Design the upper half of the housing that joins a drone's motor to its 32 mm arm tube and shelters the speed controller. Take the tube axis as height zero and the rotor axis as x = 0; the tube comes from −x and ends at x = −68. The motor's 90 mm base sits on top, with a spigot 30 mm across and 1.5 mm deep and four M4 threads on a 45 mm circle. Its three leads come down at x = −36.6 through a grommet for a 12 mm hole in a 1.5 mm panel. A lower cover closes the housing on a rubber gasket, 1 mm thick and 3 mm wide, and helps to grip the tube, with M4 screws at (−78, ±21.5), (−113, ±21.5) and (27.6, ±27.6). The controller, 56 × 46 mm and centred at x = −8, reaches 5.4 mm above the axis with its plug. The rotor lifts 115 N and twists with 5 N m. Rain must not collect under the motor. 1,200 a year.

Rotor lift makes 115 × 0.123 = 14 N m at the far end of the tube's seat, so I give the seat 55 mm of length, from x = −68 to −123, and a shoulder that the tube stops on. The parting face stands 0.4 mm back from the axis, so the clamp screws pinch the tube before the halves can meet. The gasket, squeezed from 1 mm to 0.8, fills the gap that this leaves round the housing.

The part is milled from 6061 plate, with its top 21 mm above the tube axis, and anodised. The walls are 2 mm, and the ceiling that bears the motor is 3.5 mm. Inside corners of 5.5 mm radius let a stout cutter clear the room. The four clamp screws thread into the flanges; the two outer ones go into blind bosses, so they open no path for water.

On top, a recess takes the spigot, and crossed grooves 4 mm wide and 2 mm deep lead rain to the rim. They stop short of the lead hole, where a counterbore thins the ceiling to the grommet's 1.5 mm.

CAD program (CadQuery, mm):

```python
"""Pod."""

import math
import cadquery as cq

PITCH = {3: 0.5, 4: 0.7, 5: 0.8, 6: 1}
CLEAR = {3: 3.4, 4: 4.5}
DRILL_POINT = 140
PLATE_TAP = 8.5
TUBE_D = 32
POD_D = 90
POD_WALL = 2
POD_TOP = 21
POD_CEILING = 3.5
POD_SPLIT = 0.4  # each half stands back from the tube axis, so that the screws pinch
NECK_W, NECK_BLEND = 47, 12
RAMP_X, RAMP_R = (-50, -70), 8
COLLAR_D, COLLAR_END, FLANGE_W, FLANGE_Z = 38, -123, 43, 8.4
COLLAR_FLAT = (17.5, 16, 4)  # the upper half is flat on top: half widths at the flange and at the top, radius
TUBE_END = -68
LUG_X, LUG_D, RIB_D, LUG_BLEND = (-78, -113), 10, 4.5, 3.2
POD_PIN_X = sum(LUG_X) / 2
CLAMP_SCREWS = [(x, side * FLANGE_W / 2) for x in LUG_X for side in (-1, 1)]
BOSS_AT, BOSS_ANGLE, BOSS_D = 39, 45, 12
COVER_SCREWS = [(BOSS_AT * math.cos(math.radians(a)), BOSS_AT * math.sin(math.radians(a))) for a in (-BOSS_ANGLE, BOSS_ANGLE)]
ROOM_END, ROOM_R = -48, 5.5
CHANNEL_W, CHANNEL_Z, CHANNEL_END = 18, 10, -63
GASKET_W = 3
LEAD_R = 36.6
LEAD_GROMMET = (12, 8, 16, 2)
LEAD_PANEL = 1.5
LEAD_RECESS_D = LEAD_GROMMET[2] + 0.4
DRAIN_W, DRAIN_DEPTH, DRAIN_START = 4, 2, -22  # a cross of grooves under the motor lets the rain out
MOTOR_SCREW_PCD = 45
PILOT_D = 30


def bolt_circle(diameter, count=4, start=45):
    return [(diameter / 2 * math.cos(a), diameter / 2 * math.sin(a)) for a in (math.radians(start + 360 * k / count) for k in range(count))]


def tap_drill_depth(d, depth):
    """To the drill's point, for a blind thread of that depth."""
    return depth + 3 * PITCH[d] + (d - PITCH[d]) / 2 / math.tan(math.radians(DRILL_POINT / 2))


def blind_thread(d, depth):
    """What drill and tap take out, up from the origin."""
    core = (d - PITCH[d]) / 2
    return (
        cq.Workplane("XZ")
        .polyline([(0, 0), (d / 2, 0), (d / 2, depth), (core, depth), (core, depth + 3 * PITCH[d]), (0, tap_drill_depth(d, depth))])
        .close()
        .revolve(360, (0, 0), (0, 1))
    )


def pod_plan(height):
    """The round housing with its neck, clamp flanges, lugs and ribs, as seen from above."""
    return (
        cq.Workplane("XY", origin=(0, 0, POD_SPLIT))
        .circle(POD_D / 2)
        .extrude(height)
        .moveTo(LUG_X[0] / 2, 0)
        .rect(-LUG_X[0], NECK_W)
        .extrude(height)
        .edges("|Z")
        .filter(lambda e: -POD_D / 2 < e.Center().x < 0)
        .fillet(NECK_BLEND)
        .moveTo(COLLAR_END / 2, 0)
        .rect(-COLLAR_END, FLANGE_W)
        .extrude(height)
        # each slot makes the lugs or ribs of both sides
        .pushPoints([(x, 0) for x in LUG_X])
        .slot2D(FLANGE_W + LUG_D, LUG_D, 90)
        .extrude(height)
        .pushPoints([(POD_PIN_X, 0)])
        .slot2D(FLANGE_W + RIB_D, RIB_D, 90)
        .extrude(height)
        .edges("|Z")
        .filter(lambda e: COLLAR_END + 1 < e.Center().x < TUBE_END)
        .fillet(LUG_BLEND)
    )


def pod_room(height):
    """The hollow of the housing, around the bosses of the cover screws."""
    return (
        cq.Workplane("XY")
        .circle(POD_D / 2 - POD_WALL)
        .extrude(height)
        .moveTo(ROOM_END / 2, 0)
        .rect(-ROOM_END, NECK_W - 2 * POD_WALL)
        .extrude(height)
        .pushPoints(COVER_SCREWS)
        .circle(BOSS_D / 2)
        .cutBlind(height)
        .edges("|Z")
        .filter(lambda e: e.Center().x < ROOM_END + 0.1 or (e.Center().x > 0 and abs(e.Center().y) > 1))
        .fillet(ROOM_R)
    )


def lead_way():
    """The hollow of the neck, and the gap in the shoulder that the tube stops on."""
    start = -POD_D / 3
    neck = (
        cq.Workplane("XY")
        .moveTo((CHANNEL_END + start) / 2, 0)
        .rect(start - CHANNEL_END, NECK_W - 2 * GASKET_W)
        .extrude(CHANNEL_Z)
        .edges("|Z and <X")
        .fillet(ROOM_R)
    )
    gap = (
        cq.Workplane("XY")
        .moveTo(TUBE_END, 0)
        .rect(CHANNEL_W, CHANNEL_W)
        .extrude(CHANNEL_Z)
        .edges("|Z")
        .fillet(ROOM_R)
    )
    return neck.union(gap)


def pod_side_view(height):
    return (
        cq.Workplane("XZ", origin=(0, POD_D, 0))
        .polyline([(POD_D, POD_SPLIT), (POD_D, height), (RAMP_X[0], height), (RAMP_X[1], FLANGE_Z), (COLLAR_END, FLANGE_Z), (COLLAR_END, POD_SPLIT)])
        .close()
        .extrude(2 * POD_D)
        .edges("|Y")
        .filter(lambda e: COLLAR_END + 1 < e.Center().x < 0)
        .fillet(RAMP_R)
    )


def collar():
    foot, top, radius = COLLAR_FLAT
    return (
        cq.Workplane("YZ", origin=(COLLAR_END, 0, 0))
        .polyline([(foot, 0), (foot, FLANGE_Z), (top, COLLAR_D / 2), (-top, COLLAR_D / 2), (-foot, FLANGE_Z), (-foot, 0)])
        .close()
        .extrude(ROOM_END - COLLAR_END)
        .edges("|X and >Z")
        .fillet(radius)
    )


def pod_half(height, skin):
    """Housing, ramp, clamp flanges and half collar, open toward the split."""
    tube = cq.Workplane("YZ", origin=(COLLAR_END, 0, 0)).circle(TUBE_D / 2).extrude(TUBE_END - COLLAR_END)
    return (
        pod_side_view(height)
        .union(collar())
        .intersect(pod_plan(height))
        .cut(pod_room(height - skin))
        .cut(tube)
        .cut(lead_way())
    )


DRAIN_END = POD_D / 2 + DRAIN_W

pod = (
    pod_half(POD_TOP, POD_CEILING)
    .copyWorkplane(cq.Workplane("XY", origin=(0, 0, POD_TOP)))
    .pushPoints([(0, 0)])
    .circle(PILOT_D / 2 + 0.05)
    .cutBlind(-DRAIN_DEPTH)
    .pushPoints([((DRAIN_START + DRAIN_END) / 2, 0)])
    .slot2D(DRAIN_END - DRAIN_START + DRAIN_W, DRAIN_W)
    .cutBlind(-DRAIN_DEPTH)
    .pushPoints([(0, 0)])
    .slot2D(2 * DRAIN_END + DRAIN_W, DRAIN_W, 90)
    .cutBlind(-DRAIN_DEPTH)
    .pushPoints(bolt_circle(MOTOR_SCREW_PCD))
    .hole(CLEAR[4])
    .pushPoints(CLAMP_SCREWS)
    .hole(4)
    .pushPoints([(-LEAD_R, 0)])
    .cboreHole(LEAD_GROMMET[0], LEAD_RECESS_D, POD_CEILING - LEAD_PANEL)
)
for x, y in COVER_SCREWS:
    pod = pod.cut(blind_thread(4, PLATE_TAP).translate((x, y, POD_SPLIT)))

result = pod
```
